- First gear of a servo drive: passes the motor's torque, 5.7 N m peak in both directions at up to 4,500 rpm, to a wheel beside it.
- Datum: the end face of the rotor shaft.
- The shaft is tempered steel, 14 outside, not hardened inside. Its bore is 9 H6 for 14 mm, then 8 mm to a depth of 19.5.
- A bearing and a 14 mm lip seal must go over the shaft end before this part is fitted.
- Wheel: module 1, 57 teeth, 20 degrees right-hand, profile shift -0.11, face from 3 to 15 in front of the datum, centres 40. The ratio is 19:6.
- Another shaft's end stands 17 in front of the datum.
- Runs in oil splash; 400 a year.

The ratio fixes 18 teeth, and their tips at 21.6 mm wouldn't pass a 14 mm seal. So the pinion is a separate piece that goes in last, on a shank in the shaft's bore.

It is 16MnCr5, turned, hobbed and case-hardened, with the shank ground to 9.02 mm. At the loosest fit 0.010 mm of tightness remains, for a pressure of about 67 MPa. Over 10.5 mm of length, with friction of 0.1, that holds 9 N m, 1.6 times the peak. The tip is 8.08 mm over a straight knurl and bites into the soft 8 mm bore. It goes in at any angle and needs no cross hole through hard steel.

A 14 mm collar stops on the shaft's end. It is smaller than the 17 mm root circle, so the hob clears it. The teeth are 13.5 mm wide and cover the wheel's 12. They end 1 mm short of the other shaft. The weakest section, 8.6 mm at the grinding relief, sees about 150 MPa from bending and torsion together.

The model, in CadQuery:

```python
"""Input pinion. The knurl on the shank's tip is drawn plain.

z = 0 is the shank's tip and +Z runs toward the teeth, so the brief's datum, the rotor shaft's end face, is at z = 18.
Names that begin with X_ are stations along the drive, on which that face is at 13.
"""

import math
import cadquery as cq

EDGE = 0.5  # lead-in on every seat, spigot and shaft step
SMALL_PRESS_OVER = 0.02
RELIEF_W, RELIEF_DEPTH = 2, 0.2  # run-out for the grinding wheel


class Gear:
    def __init__(self, module, teeth, helix, shift, width):
        self.module, self.teeth, self.helix, self.shift, self.width = module, teeth, helix, shift, width


INPUT_PINION = Gear(1, 18, -20, 0.2, 13.5)
PRESSURE_ANGLE = 20
BACKLASH = 0.05
X_ROTOR_END = 13
X_INPUT_TEETH = 15.5
SHANK_D, SHANK_L, KNURL_BORE, KNURL_L, KNURL_OVER = 9, 18, 8, 5, 0.08


def steps_from(station, *steps):
    """Steps of (diameter, station where it ends), measured from a piece's own origin."""
    return [(d, round(end - station, 3)) for d, end in steps]


def pitch_d(gear):
    return gear.module * gear.teeth / math.cos(math.radians(gear.helix))


def tip_d(gear):
    return round(pitch_d(gear) + 2 * gear.module * (1 + gear.shift), 2)


def twist(gear, length):
    """Degrees by which a tooth winds on over a length."""
    return math.degrees(2 * length * math.tan(math.radians(gear.helix)) / pitch_d(gear))


def relief(d, z):
    return (d - 2 * RELIEF_DEPTH, z, RELIEF_W)


X_INPUT_PINION = X_ROTOR_END - SHANK_L
INPUT_STEPS = steps_from(
    X_INPUT_PINION, (KNURL_BORE + KNURL_OVER, X_INPUT_PINION + KNURL_L), (SHANK_D + SMALL_PRESS_OVER, X_ROTOR_END), (14, X_INPUT_TEETH),
    (tip_d(INPUT_PINION), X_INPUT_TEETH + INPUT_PINION.width))
INPUT_GROOVES = [relief(SHANK_D, SHANK_L - RELIEF_W)]


def contour(start, steps, edge=EDGE):
    """Points (radius, z) along a turned outside, with its outer corners chamfered."""
    radii = [-math.inf, *(d / 2 for d, _ in steps), -math.inf]
    points = []
    for before, r, after, (_, end) in zip(radii, radii[1:], radii[2:], steps):
        first, last = (min(edge, max(r - other, 0)) for other in (before, after))
        points += [(r - first, start), (r, start + first), (r, end - last), (r - last, end)]
        start = end
    return [p for p, q in zip(points, [None, *points]) if q is None or math.dist(p, q) > 1e-6]


def groove_ring(groove, to_d):
    """A groove (root diameter, start, width) that is open toward the diameter to_d."""
    root, start, width = groove
    return cq.Workplane("XY", origin=(0, 0, start)).circle(to_d / 2).circle(root / 2).extrude(width)


def tooth_gaps(gear, start):
    """The involute gaps of a gear whose first tooth points along +X where the teeth start."""
    m, pitch_r = gear.module, pitch_d(gear) / 2
    normal = math.radians(PRESSURE_ANGLE)
    transverse = math.atan(math.tan(normal) / math.cos(math.radians(gear.helix)))
    base, root, top, round_r = pitch_r * math.cos(transverse), pitch_r - m * (1.25 - gear.shift), tip_d(gear) / 2 + 0.1 * m, 0.3 * m
    half_gap = (math.pi / 2 - 2 * gear.shift * math.tan(normal)) / gear.teeth + BACKLASH / (2 * pitch_r)

    def flank(r, side):
        angle = math.acos(min(base / r, 1))
        half = half_gap + math.tan(angle) - angle - math.tan(transverse) + transverse
        half -= (round_r - math.sqrt(round_r**2 - max(root + round_r - r, 0) ** 2 + 1e-12)) / r
        return r * math.cos(half), side * r * math.sin(half)

    radii = [root, root + 0.1 * m, *(root + round_r + (top - root - round_r) * k / 6 for k in range(7))]
    right, left = ([flank(r, side) for r in radii] for side in (-1, 1))
    run_out = 0.2  # the gap starts and ends clear of the faces
    length = gear.width + 2 * run_out
    cutter = (
        cq.Workplane("XY")
        .spline(right)
        .threePointArc((top, 0), left[-1])
        .spline(left[::-1])
        .threePointArc((root, 0), right[0])
        .close()
        .twistExtrude(length, twist(gear, length))
        .val()
    )
    return cq.Workplane("XY").newObject([
        cutter.moved(cq.Location((0, 0, start - run_out), (0, 0, (k + 0.5) * 360 / gear.teeth - twist(gear, run_out))))
        for k in range(gear.teeth)
    ])


outside = contour(0, INPUT_STEPS)
pinion = (
    cq.Workplane("XZ")
    .polyline([(0, outside[0][1]), *outside, (0, outside[-1][1])])
    .close()
    .revolve(360, (0, 0, 0), (0, 1, 0))
)
for groove in INPUT_GROOVES:
    pinion = pinion.cut(groove_ring(groove, 30))

result = pinion.cut(tooth_gaps(INPUT_PINION, X_INPUT_TEETH - X_INPUT_PINION))
```
